Two posts carry the hinged lid of a bench instrument and stop it when it stands open. Yearly need: 3,000.

Origin on the hinge axis, y rearward, z up. The lid's knuckles, 6.6 mm apart, turn on a 5 x 24 mm pin fixed in the post.

The chassis' top is at z = -23.5, with 3.4 mm screw holes at y = -11.5 and -4.5. The post passes a 7 x 14 mm slot in the housing, centred at y = -8; its sill ends at z = -5.8 and y = 0.7.

The open lid's hinge plate lies behind the axis, its underside 2.6 mm from it and rising 3° rearward. A 6.6 mm slot clears the post up to 5.3 mm from the axis.

One post may take a 50 N backward push on the open lid, 197 mm above the axis. Wiped with ethanol.

The post is a flat profile, so it is laser cut from 6 mm S235, drilled, reamed, tapped and powder coated, with the pin hole and the threads plugged against the powder. The 6 mm fits between the knuckles with 0.3 mm to spare on each side.

The pin hole is reamed to 4.98 mm and grips the pin. The eye round it has 4.8 mm radius, so the hinge plate's slot swings freely round it.

Behind the eye a nose reaches to y = 8.5. Its top follows the open plate's 3° slope, so the plate lands flat on it beyond the slot's end. The nose's underside is at z = -5.2, which clears the sill by 0.6 mm.

The column is 13 mm deep, nearly the whole slot. If one post takes the full push, the stress where the screw threads end is 50 N x 213 mm / 141 mm³ = 76 MPa, against a yield of 235 MPa.

Two M3 threads, 7.5 mm deep, enter the foot from below.

The part in build123d (millimetres):

```python
"""Hinge post, drawn flat: x is rearward, y is up and z runs across its thickness, from the hinge axis."""

import math
from build123d import *

DRAFT = 3
LEAN = math.tan(math.radians(DRAFT))
SHEET = 1.5
PLATE_T = 6  # chassis and hinge posts
FOOT_H = 12
BASE_Z = FOOT_H + SHEET
PILLAR_H = 25
CHASSIS_Z = BASE_Z + PILLAR_H
CHASSIS_TOP = CHASSIS_Z + PLATE_T
HINGE_Z = 68
PIN_SEAT = 4.98
KNUCKLE_R = 2.6
POST_EYE, POST_NOSE, POST_FOOT, POST_SCREWS = 4.8, 8.5, (-14.5, -1.5), (-11.5, -4.5)

foot, (front, rear) = CHASSIS_TOP - HINGE_Z, POST_FOOT
stop = lambda y: (y, KNUCKLE_R / math.cos(math.radians(DRAFT)) + y * LEAN)  # the open hinge plate lies on this line
with BuildPart() as post:
    with BuildSketch():
        Polygon((front, foot), (rear, foot), (rear, -5.2), (4, -5.2), (POST_NOSE, -1), stop(POST_NOSE), stop(0), (-4, 0), (front, -4), align=None)
        Circle(POST_EYE)
        Circle(PIN_SEAT / 2, mode=Mode.SUBTRACT)
    extrude(amount=PLATE_T)
    with Locations(*[Pos(y, foot, PLATE_T / 2) * Rot(90, 0, 0) for y in POST_SCREWS]):
        Hole(1.5, 7.5)  # M3

result = post.part
```
